The first gear of a servo's reduction sits on the motor shaft and drives a 48-tooth aluminium wheel of module 0.3, 20 degrees, shifted inward by 0.35 of a module, at a centre distance of 8.55 mm. Heights are from the motor's mounting face. The shaft is 1.5 mm across and ends at 4.4; from 2.4 up it has a flat 0.2 mm deep. The wheel's teeth lie from 3.25 to 4.25, and a plastic housing leaves a room 4.2 mm across up to 4.6. The pinion passes 9.9 mN m at stall and runs at up to 23,200 rpm, greased. The rotor is delicate and can't be supported from behind during fitting. Backlash is taken off the wheel. The shop's finest hob is module 0.3, and 20,000 pinions are needed a year.

The centre distance leaves nine teeth, which would be deeply undercut unshifted. An outward shift of 0.35 matches the wheel and thickens the roots, but brings the tip land down to 0.09 mm. The teeth are therefore left at full thickness.

The tips measure 3.51 mm, which clears the housing by about 0.35 mm all round. Between tooth root and bore only 0.32 mm of metal remains. A press fit would strain that rim and load the rotor, so the D-shaped hole is 1.52 mm, 0.02 over the shaft, and retaining compound keeps the pinion on. The flat carries the torque.

Brass is enough: 7.3 N on 1.0 mm of face gives some 80 MPa at the root. It also turns, broaches and hobs cleanly at this size. The pinion is 2.0 mm long, as long as the flat, so it seats on the flat's end and covers the wheel's whole face.

The part in build123d (millimetres):

```python
"""Motor pinion. Its D-shaped hole slides on to the motor shaft's flat, down to the flat's end.

Its lower end is at z = 0, which stands 2.4 above the motor's mounting face.
"""

import math
from build123d import *

STAGES = [
    (0.3, 9, 48, 0.35, (0.0, 0.06)),
    (0.3, 12, 52, 0.3, (0.02, 0.02)),
    (0.4, 12, 36, 0.4, (0.015, 0.015)),
    (0.5, 12, 32, 0.3, (0.01, 0.01)),
]
PRESSURE_ANGLE = 20
PINIONS = [(m, teeth, shift, thin) for m, teeth, _, shift, (thin, _) in STAGES]
MOTOR_SHAFT_D = 1.5
MOTOR_FLAT = 0.2
BOND_PLAY = 0.02
MOTOR_PINION_L = 2.0
MOTOR_PINION_BORE = MOTOR_SHAFT_D + BOND_PLAY
MOTOR_PINION_FLAT = MOTOR_PINION_BORE / 2 - MOTOR_FLAT


def polar(r, angle):
    return r * math.cos(angle), r * math.sin(angle)


def tip_d(gear):
    m, teeth, shift, _ = gear
    return m * (teeth + 2 + 2 * shift)


def flank(gear, inside_d=None, outside_d=None, tight=0.0):
    """One involute flank from the root fillet to the tip: radius, and angle from the tooth's middle."""
    m, teeth, shift, thin = gear
    alpha = math.radians(PRESSURE_ANGLE)
    base = m * teeth / 2 * math.cos(alpha)
    low, high = (inside_d or tip_d(gear) - 4.1 * m) / 2, (outside_d or tip_d(gear)) / 2
    involute = lambda a: math.tan(a) - a
    half = (m * (math.pi / 2 + 2 * shift * math.tan(alpha)) - thin - tight) / (m * teeth) + involute(alpha)
    return [(r, half - involute(math.acos(min(base / r, 1)))) for r in (low + (high - low) * k / 4 for k in range(5))]


def toothed(gear, side=None, root=None):
    """A gear's face, with a tooth on +X and rounded roots."""
    side, pitch, root, edges = side or flank(gear), 2 * math.pi / gear[1], root or tip_d(gear) / 2 - 2.25 * gear[0], []
    (low, foot), (high, land) = side[0], side[-1]
    for k in range(gear[1]):
        a = k * pitch
        edges += [
            Edge.make_spline([Vector(*polar(r, a - t)) for r, t in side]),
            Edge.make_three_point_arc(polar(high, a - land), polar(high, a), polar(high, a + land)),
            Edge.make_spline([Vector(*polar(r, a + t)) for r, t in side[::-1]]),
            Edge.make_three_point_arc(polar(low, a + foot), polar(root, a + pitch / 2), polar(low, a + pitch - foot)),
        ]
    return Face(Wire(edges))


with BuildPart() as pinion:
    extrude(toothed(PINIONS[0]), amount=MOTOR_PINION_L)
    with BuildSketch():
        Circle(MOTOR_PINION_BORE / 2)
        with Locations((MOTOR_PINION_FLAT, 0)):
            Rectangle(MOTOR_PINION_BORE, MOTOR_PINION_BORE, align=(Align.MIN, Align.CENTER), mode=Mode.SUBTRACT)
    extrude(amount=MOTOR_PINION_L, mode=Mode.SUBTRACT)

result = pinion.part
```
